In a robot's forearm, a motor drives a hollow shaft through this gear, while another shaft spins inside both. Stations count forward from the motor's face, in mm.

- Motor pinion: 33 teeth, module 2, at 44 to 58, axis 78 away; peak 14.3 N m.
- Driven tube: 25 mm, starts at 105. Its key, 5 × 14 and 1.1 proud, is centred at 117. A bearing on it starts at 128.
- Inner shaft, 17 mm: bearing 17 × 35 × 10 from 50, held both ways; bearing 17 × 30 × 7 from 86, free endways; seal 17 × 28 × 7 from 95.
- Outer support: bearing 45 × 58 × 7 from 62.
- Room round it: 50 mm bore from 71, 47 mm from 122, 36 mm from 125. Another pinion is withdrawn past it, 48 from the axis.
- 3,150 rpm in grease; 300 a year.

At 78 mm centres and module 2 the teeth add up to 78, so this wheel has 45. Their tips reach 47 mm from the axis, and the other pinion passes with 1 mm to spare.

I turn wheel and long hub in one from 42CrMo4, hardened and tempered, grind the seats and finish-hob the teeth on the ground bore. One piece keeps three bearings and the teeth on one axis.

Inside, the 35 mm seat ends in a shoulder, and a circlip groove on the motor's side holds the first bearing. The 30 mm seat runs 2 mm past its bearing, so that one floats. The 28 mm seal seat follows, then a 25 mm bore, about 0.02 mm tight on the tube, with a blind keyway.

Outside, a 45 mm journal carries the support bearing against a 49 mm shoulder. The hub narrows to 42 mm and, for its last 3.8 mm, to 31 mm, clear of what reaches inward there. It ends 0.2 mm before the tube's bearing.

The part in CadQuery (millimetres):

```python
"""Bend wheel. It lies along z, which runs forward; the motor's face is at z = 135, so stations here are 135 more than those counted from it."""

import math
import cadquery as cq

GEAR_FIT = 0.01  # off the ground bore of a gear that shares its shaft with bearings
SEAT_FIT = 0.01  # every ball bearing is C3 and is pressed on one ring only: k5 on the shaft, and it slides in H6
END_GAP = 0.2  # keeps a stack of spacers and rings from being clamped by its tolerances
KEY_W = 5
LOW_KEY_PROUD = 1.1
BORE_CLIP = (37, 1.6)  # DIN 472: groove, its width
MODULE = 2
WHEEL_W = 12
WHEEL_TEETH = 45
WHEEL_X = 180
MIDDLE_D = 25
SHAFT_X = 240
BEARING = {"6003": (17, 35, 10), "6809": (45, 58, 7), "6903": (17, 30, 7)}
TWIST_SEAL_X, TWIST_SEAL = 230, (17, 28, 7)  # between the shafts, in the hub of the bend wheel


def journal(bearing):
    return BEARING[bearing][0] + SEAT_FIT


def housing(bearing):
    return BEARING[bearing][1] + SEAT_FIT


def polar(r, angle):
    return r * math.cos(math.radians(angle)), r * math.sin(math.radians(angle))


def stepped(start, *steps, bore=False, chamfer=0.5):
    """The outside or the bore of a turned piece from steps (diameter, end), with its edges broken."""
    side, line, before = -1 if bore else 1, [], None
    for k, (d, end) in enumerate(steps):
        after = steps[k + 1][0] if k + 1 < len(steps) else None
        for other, station, way in ((before, start, 1), (after, end, -1)):
            broken = other is None or side * (d - other) > 3 * chamfer
            line += [(d - side * 2 * chamfer, station), (d, station + way * chamfer)][::way] if broken else [(d, station)]
        start, before = end, d
    return line


def half_tooth(module, teeth, backlash, r):
    """The half angle of a 20 degree involute tooth at a radius."""
    pitch, pressure = module * teeth / 2, math.radians(20)
    there = math.acos(pitch * math.cos(pressure) / r)
    return (math.pi * module / 2 - backlash) / (2 * pitch) + math.tan(pressure) - pressure - math.tan(there) + there


def flank(module, teeth, backlash):
    """(radius, half angle of the tooth) from root to tip."""
    pitch = module * teeth / 2
    root, tip = pitch - 1.25 * module, pitch + module
    radii = [root + (tip - root) * (k / 4) ** 1.5 for k in range(5)]
    return [(r, half_tooth(module, teeth, backlash, r)) for r in radii]


BACKLASH = 0.09


def tooth_gaps(module, teeth, start, end, backlash=BACKLASH):
    """The gaps between spur teeth; one tooth lies on +x."""
    side = [polar(r, math.degrees(a) - 180 / teeth) for r, a in flank(module, teeth, backlash)]
    other = [(u, -v) for u, v in side]
    gap = (
        cq.Workplane("XY", origin=(0, 0, start - 1))
        .moveTo(*side[0])
        .spline(side[1:], includeCurrent=True)
        .lineTo(side[-1][0] + 1, side[-1][1])
        .lineTo(other[-1][0] + 1, other[-1][1])
        .lineTo(*other[-1])
        .spline(other[-2::-1], includeCurrent=True)
        .close()
        .extrude(end - start + 2)
    )
    return gap.newObject([gap.val().rotate((0, 0, 0), (0, 0, 1), (k + 0.5) * 360 / teeth) for k in range(teeth)])


MIDDLE_BEARING_X, MIDDLE_STEADY_X, INNER_BEARING_X, INNER_STEADY_X, STEADY_FLOAT = 263, 197, 185, 221, 2
WHEEL_TIP = MODULE * (WHEEL_TEETH + 2)
WHEEL_BORE = MIDDLE_D - GEAR_FIT
WHEEL_END = MIDDLE_BEARING_X - END_GAP
INNER_SHOULDER = INNER_BEARING_X + BEARING["6003"][2]
MIDDLE_STEADY_END, INNER_STEADY_END = MIDDLE_STEADY_X + BEARING["6809"][2], INNER_STEADY_X + BEARING["6903"][2]
TWIST_SEAL_END = TWIST_SEAL_X + TWIST_SEAL[2]

outside = stepped(
    WHEEL_X,
    (WHEEL_TIP, WHEEL_X + WHEEL_W),
    (49, MIDDLE_STEADY_X),
    (journal("6809"), MIDDLE_STEADY_END + 1),
    (42, MIDDLE_BEARING_X - 4),
    (31, WHEEL_END),
)
inside = stepped(
    WHEEL_X,
    (housing("6003"), INNER_SHOULDER),
    (32, INNER_STEADY_X - 4),
    (housing("6903"), INNER_STEADY_END + STEADY_FLOAT),
    (TWIST_SEAL[1], TWIST_SEAL_END),
    (22, SHAFT_X),
    (WHEEL_BORE, WHEEL_END),
    bore=True,
    chamfer=0.4,
)
blank = (
    cq.Workplane("XZ")
    .polyline([(d / 2, station) for d, station in outside + inside[::-1]])
    .close()
    .revolve(360, (0, 0, 0), (0, 1, 0))
)

# the clip lies on the bearing's face, and its groove runs on toward the open end
groove_d, groove_w = BORE_CLIP
groove = cq.Workplane("XY", origin=(0, 0, INNER_BEARING_X - groove_w)).circle(groove_d / 2).extrude(groove_w)

keyway_start = SHAFT_X + 3
keyway = cq.Workplane("XY", origin=(0, 0, keyway_start)).box(
    WHEEL_BORE / 2 + LOW_KEY_PROUD + 0.2, KEY_W, WHEEL_END - keyway_start, centered=(False, True, False)
)

gear = (
    blank.cut(groove)
    .cut(tooth_gaps(MODULE, WHEEL_TEETH, WHEEL_X, WHEEL_X + WHEEL_W))
    .cut(keyway)
)

result = gear
```
